- Sits loose on a divider's M3 adjusting screw and passes the thumb nut's push to a swivelling stud on the leg.
- **Datum:** the screw's axis, measured outward from the stud's axis.
- **Stud:** a 6.5 mm round post with a 3.3 mm cross hole for the screw. It ends 3.3 mm from the screw's axis on the side away from the leg, with a 0.8 mm chamfer.
- **Leg:** its face is 3.7 mm from the screw's axis, and its edge is 4.2 mm from the stud's axis. It swings 32.3°.
- **Nut:** its nose is a 45° cone, 3.8 to 5.4 mm in diameter over 0.8 mm. Its 13 mm rim begins 5.4 mm behind the nose's tip and must stay at least 3 mm clear of the leg's edge.
- The nut must stay centred and turn easily against this piece.
- **Push:** up to about 360 N, when 0.2 N·m on the oiled nut (friction 0.1) forces the shut legs together.
- Oil and steel dust; 20,000 a year.

Length is the first thing to settle, because it holds the nut's rim away from the leg. At 6.2 mm, the rim stays about 4.8 mm clear at full swing, against the 3 mm asked.

The nut's end has a 90° cup with a 5.4 mm mouth, which matches the coned nose and centres it. The bore is 3.3 mm, so the collar slides freely on the M3 screw.

Round the cup is a ring 6.8 mm in diameter and 2 mm wide. It passes the leg's face with 0.3 mm to spare. From there the body narrows to a 5.2 mm tip, which bears on the stud's side. A tip as wide as the ring would overhang the stud's end.

The collar is turned from free-cutting 11SMnPb30 bar. The cup faces outward in the chuck, so cup and bore are cut on one axis. The ring's edges are chamfered 0.3 mm, and the piece is tumbled and blackened.

The part in FreeCAD (millimetres):

```python
"""Collar. Its tip bears on the stud, and its cup takes the nut's nose.

The origin is on the screw's axis at the tip, 3.25 mm out from the stud's axis; Z points outward, to the nut.
"""

import FreeCAD as App
import Part
from FreeCAD import Vector

CLEAR_D = 3.3
COLLAR_L, COLLAR_TIP_D, COLLAR_D, COLLAR_RING, COLLAR_EDGE = 6.2, 5.2, 6.8, 2, 0.3
NUT_NECK_D = 5.4

ring_from = COLLAR_L - COLLAR_RING
cup_depth = (NUT_NECK_D - CLEAR_D) / 2  # 90 degree cup
profile = Part.makePolygon(
    [
        Vector(x, 0, z)
        for x, z in [
            (CLEAR_D / 2, 0),
            (COLLAR_TIP_D / 2, 0),
            (COLLAR_D / 2 - COLLAR_EDGE, ring_from),
            (COLLAR_D / 2, ring_from + COLLAR_EDGE),
            (COLLAR_D / 2, COLLAR_L - COLLAR_EDGE),
            (COLLAR_D / 2 - COLLAR_EDGE, COLLAR_L),
            (NUT_NECK_D / 2, COLLAR_L),
            (CLEAR_D / 2, COLLAR_L - cup_depth),
            (CLEAR_D / 2, 0),
        ]
    ]
)
collar = Part.Face(profile).revolve(Vector(0, 0, 0), Vector(0, 0, 1), 360)

result = collar
Part.show(result)
```
